Turning this screw by hand pressurises a hydraulic tool chuck: it pushes a piston forward by 4 mm and then holds it against up to 5.8 kN. Take the released piston's rear face as zero. The housing's M10 x 1.5 thread runs from 12 to 0.25 mm behind it, with an 11 mm well further out. Ahead of the thread the bore is 8.5 mm, and from 2.8 mm ahead only 7 mm. At the end of the stroke the screw's outer end may stand at most 14 mm behind zero, to clear a gripper. The user has a 5 mm hex key and may apply 10 N m; chips and coolant reach the screw. We need 2,000 a year.

The tip must follow the piston into the 7 mm bore, so a 6 mm dog, 6.5 mm long, stands ahead of 10.5 mm of thread. At full stroke the outer end is 13 mm behind zero, and 9.5 mm of thread lies in the housing, including a 1.2 mm end chamfer. Released, 5.5 mm is still in.

The screw is turned from 42CrMo4, then hardened and blackened. With friction 0.12, 10 N m gives about 9.3 kN. On the tip's flat face, 5.4 mm across, that is 9,300 / 22.9 = 406 MPa, which the hardened steel carries.

The socket is 5.05 mm across flats and 5 mm deep. Its 5.1 mm pilot hole goes to 6.5 mm, so the broach has room for its chips. The hole is blind, which keeps the tip solid.

CAD program (CadQuery, mm):

```python
"""Clamping screw. z = 0 is its outer end, and z points to the tip; released, the tip at z = 17 lies at the brief's zero."""

from math import cos, radians, tan
import cadquery as cq

EDGE = 0.3
SCREW_D = 10
SCREW_EDGE = 1.2
KEY_AF, KEY_PLAY, KEY_SINK = 5, 0.05, 0.5  # sockets as in ISO 4026, for keys to ISO 2936
SCREW_L, DOG_D, DOG_L, KEY_DEEP, PILOT_D, PILOT_DEEP = 17, 6, 6.5, 5, 5.1, 6.5  # the socket is blind
THREAD_L = SCREW_L - DOG_L
SCREW_SOCKET = KEY_AF + KEY_PLAY


def point_l(d, angle=140):
    """The length of a drill's point, or of a cone that narrows by d."""
    return d / 2 / tan(radians(angle / 2))


def rod(d, length, edge):
    """The outline of a cylinder with chamfered ends."""
    return [(d / 2 - edge, 0), (d / 2, edge), (d / 2, length - edge), (d / 2 - edge, length)]


SCREW = [*rod(SCREW_D, THREAD_L, SCREW_EDGE), (DOG_D / 2, THREAD_L), *rod(DOG_D, SCREW_L, EDGE)[2:]]

# The pilot hole, from its drill point to the countersunk mouth
PILOT = [
    (0, PILOT_DEEP + point_l(PILOT_D)),
    (PILOT_D / 2, PILOT_DEEP),
    (PILOT_D / 2, KEY_SINK),
    (PILOT_D / 2 + KEY_SINK, 0),
]

socket = (
    cq.Workplane("XY")
    .polygon(6, SCREW_SOCKET / cos(radians(30)))
    .extrude(KEY_DEEP)
)

screw = (
    cq.Workplane("XZ")
    .polyline([*SCREW, (0, SCREW_L), *PILOT])
    .close()
    .revolve(360, (0, 0, 0), (0, 1, 0))
    .cut(socket)
)

result = screw
```
